A hand-turned wrist needs an end stop, or its cable winds up. This washer turns with the hub and also passes the hand's pull from a retaining ring to a friction washer.

- Needed: 200 a year.
- Hub: 31.86 mm outside and 28 mm inside, with a 4 mm wide keyway cut right through its wall.
- Stop pin: 2 mm across, parallel to the axis and 21.3 mm from it, fixed in the handle.
- Travel: 175° each way from the middle. There, the keyway stands 139° anticlockwise from the pin, seen from the hand.
- Axial room: 1.5 mm, between a 39 mm acetal friction washer and a retaining ring for a 32 mm shaft.
- It turns inside a 46 mm bore.
- Loads: 300 N axial pull; 5 N m against the stop.

Everything this washer does lies in one plane, so it is laser-cut flat from 1.5 mm strip and needs no second forming step.

The disc is 39 mm across, to back the friction washer fully, with a 32.2 mm bore. A 3.8 mm key points inward through the hub's wall. A finger points outward to 22.5 mm from the axis, which leaves 0.5 mm in the bore.

The finger's width follows from the travel. Five degrees short of a full half turn, the pin's middle is 21.3 × sin 5° = 1.86 mm off the finger's line. Less the pin's 1 mm radius, that leaves 0.86 mm each side, or 1.7 mm in all. The finger stands opposite the pin at mid-travel, 41° from the key.

So narrow a finger decides the material. At the stop, 5 N m gives 235 N, 1.8 mm outside the disc: 423 N mm / 0.73 mm³ = 580 MPa. Hard 301 strip stands that; annealed stainless wouldn't.

The part in CadQuery (millimetres):

```python
"""Stop washer. Keyed to the hub; its finger meets the stop pin"""

import math
import cadquery as cq

SIDE = 0.1  # play at each side of the key; also added to the bore's radius
WRIST_RANGE = 175
LINK_PIN_D = 2
JOURNAL_D = 32
WASHER_D = 39
STOP_WASHER_T = 1.5
KEY_W = 4
WRIST_STOP_R = 21.3
WRIST_STOP_TURN = 41

finger = 2 * (WRIST_STOP_R * math.sin(math.radians(180 - WRIST_RANGE)) - LINK_PIN_D / 2)
key = (
    cq.Workplane("XY")
    .center(JOURNAL_D / 2 - 0.7, 0)
    .rect(3, KEY_W - 2 * SIDE)
    .extrude(STOP_WASHER_T)
    .rotate((0, 0, 0), (0, 0, 1), -WRIST_STOP_TURN)
)
washer = (
    cq.Workplane("XY")
    .circle(WASHER_D / 2)
    .extrude(STOP_WASHER_T)
    .union(
        cq.Workplane("XY").box(
            WRIST_STOP_R + 1.2, finger, STOP_WASHER_T, centered=(False, True, False)
        )
    )
    .cut(cq.Workplane("XY").circle(JOURNAL_D / 2 + SIDE).extrude(STOP_WASHER_T))
    .union(key)
)

result = washer
```
